This piece caps the end of one stator tooth and carries the coil's end turns; one design must serve both ends of twelve teeth, 2.4 million a year. The tooth is 4.2 mm wide, and 0.25 mm films on its flanks stand 0.8 mm out of the steel. The coil has five layers of 0.605 mm wire, 12 turns in the first, and builds 2.7 mm high.

Heights count from the steel's end face and radii from the motor's axis. A ring-shaped circuit board, 1.2 mm thick, must rest at 5.5 mm and be kept from turning. Two 0.8 mm pins, 5.7 mm long, stand 3 mm either side of the tooth's middle, 24.9 mm out, and pass through the board. The bore is 15 mm in radius. At the end without the board, free height is 5.5 mm out to 26.5 mm radius, and 10 mm between 20.6 and 25.7 mm, in a groove whose outer wall widens to 26.1 mm at its mouth. The winding runs near 107 °C.

The piece insulates, guides wire and holds solder pins on a hot winding, so it is moulded in flame-retardant PBT with 30% glass. It parts at the face on the steel, and its cheeks are drafted 0.6°.

A bed 3.96 mm wide and 1.6 mm high fits between the two films with 0.12 mm of play a side, and rounded edges lead the wire over it. Recesses 0.92 mm deep take the films' ends. The cheeks stand 7.3 mm apart, which fits 12 turns of 0.605 mm, or 7.26 mm.

The outer cheek is 11 mm wide and 4 mm high. Two holes of 0.75 mm, 2.4 mm deep, grip the 0.8 mm pins, whose tips then reach 7.3 mm, 0.6 mm above the board. A prop on this cheek carries the board at 5.5 mm, which clears the coil's end turns by about 1.2 mm. A 1.6 mm wide tab rises from the prop to 7.5 mm and engages the board's rim. At the other end of the tooth it stands free.

The part in FreeCAD (millimetres):

```python
"""Tooth insulator. The same at both ends of a tooth; only the rear one gets terminal pins."""

import FreeCAD as App
import Part
from FreeCAD import Vector
from math import cos, radians, sin, tan

TEETH = 12
TOOTH_W = 4.2
SLOT_FLOOR = 24.5
HALF_PITCH = 180 / TEETH
LINER_OVER, LINER_PLAY = 0.8, 0.12  # the liners stand out of the stack and locate the insulators
BED_H, BED_R, BED_WINDOW = 1.6, 0.8, (1.6, 4.4)
CHEEK_IN, CHEEK_IN_T, CHEEK_IN_W, CHEEK_IN_H = 15.25, 1.15, 6.4, 4.6
CHEEK_OUT, CHEEK_OUT_R, CHEEK_OUT_W, CHEEK_H = 23.7, 26.3, 11, 4
PROP, PROP_H, TAB, TAB_AT, TAB_H = (3, 2.1), 5.5, (1.6, 1.2), 24.3, 7.5  # a prop on the outer cheek carries the connection board, and its tab locates it
TERMINAL = (3, 24.9)
TERMINAL_SEAT = 0.75
TERMINAL_DEPTH = 2.4
INSULATOR_DRAFT = 0.6
TERMINALS = [(side * TERMINAL[0], TERMINAL[1]) for side in (1, -1)]


def slot_corner(x, off=0):
    """Where a line along a tooth, x from its middle, meets the slot's floor."""
    return (SLOT_FLOOR - off - x * sin(radians(HALF_PITCH))) / cos(radians(HALF_PITCH))


def liner_room():
    """Where the two liners beside a tooth stand out of the stack."""
    flank = TOOTH_W / 2 - LINER_PLAY
    floor = [(x, slot_corner(x, -LINER_PLAY)) for x in (CHEEK_OUT_W / 2 + 1, flank)]
    points = [(flank, CHEEK_IN - 1), (floor[0][0], CHEEK_IN - 1), *floor, (flank, CHEEK_IN - 1)]
    profile = Part.Face(Part.makePolygon([Vector(x, y, 0) for x, y in points]))
    room = profile.extrude(Vector(0, 0, LINER_OVER + LINER_PLAY))
    return [room, room.mirror(Vector(0, 0, 0), Vector(1, 0, 0))]


def drafted_block(size, y, foot, top):
    """A block across the tooth's middle, from y outwards, with draft on its four sides."""
    w, d, h = size[0] / 2, size[1] / 2, top - foot
    inset = h * tan(radians(INSULATOR_DRAFT))
    block = Part.makeWedge(-w, 0, -d, -d + inset, -w + inset, w, h, d, d - inset, w - inset)
    block.rotate(Vector(0, 0, 0), Vector(1, 0, 0), 90)  # the wedge narrows along y
    block.translate(Vector(0, y + d, foot))
    return block


bed_from = CHEEK_IN + CHEEK_IN_T
bed_w = TOOTH_W - 2 * LINER_PLAY
bed = Part.makeBox(bed_w, CHEEK_OUT - bed_from + 0.6, BED_H, Vector(-bed_w / 2, bed_from - 0.3, 0))
bed = bed.makeFillet(BED_R - 0.2, [e for e in bed.Edges
                                   if e.CenterOfMass.z > BED_H - 0.01 and abs(e.CenterOfMass.x) > bed_w / 4])
window_at = Vector(-BED_WINDOW[0] / 2, (bed_from + CHEEK_OUT - BED_WINDOW[1]) / 2, 0)
bed = bed.cut(Part.makeBox(*BED_WINDOW, BED_H, window_at))

cheek_in = drafted_block((CHEEK_IN_W, CHEEK_IN_T), CHEEK_IN, 0, CHEEK_IN_H)
cheek_out = drafted_block((CHEEK_OUT_W, CHEEK_OUT_R), CHEEK_OUT, 0, CHEEK_H)
cheek_out = cheek_out.common(
    Part.makeCone(CHEEK_OUT_R, CHEEK_OUT_R - CHEEK_H * tan(radians(INSULATOR_DRAFT)), CHEEK_H))
prop = drafted_block(PROP, CHEEK_OUT + 0.1, CHEEK_H, PROP_H)
tab = drafted_block(TAB, TAB_AT, PROP_H, TAB_H)

insulator = bed.multiFuse([cheek_in, cheek_out, prop, tab]).removeSplitter()
insulator = insulator.makeChamfer(0.3, [e for e in insulator.Edges if e.CenterOfMass.z > TAB_H - 0.01])
holes = [Part.makeCylinder(TERMINAL_SEAT / 2, TERMINAL_DEPTH, Vector(x, y, CHEEK_H - TERMINAL_DEPTH))
         for x, y in TERMINALS]
for tool in holes + liner_room():
    insulator = insulator.cut(tool)

result = insulator.removeSplitter()
Part.show(result)
```
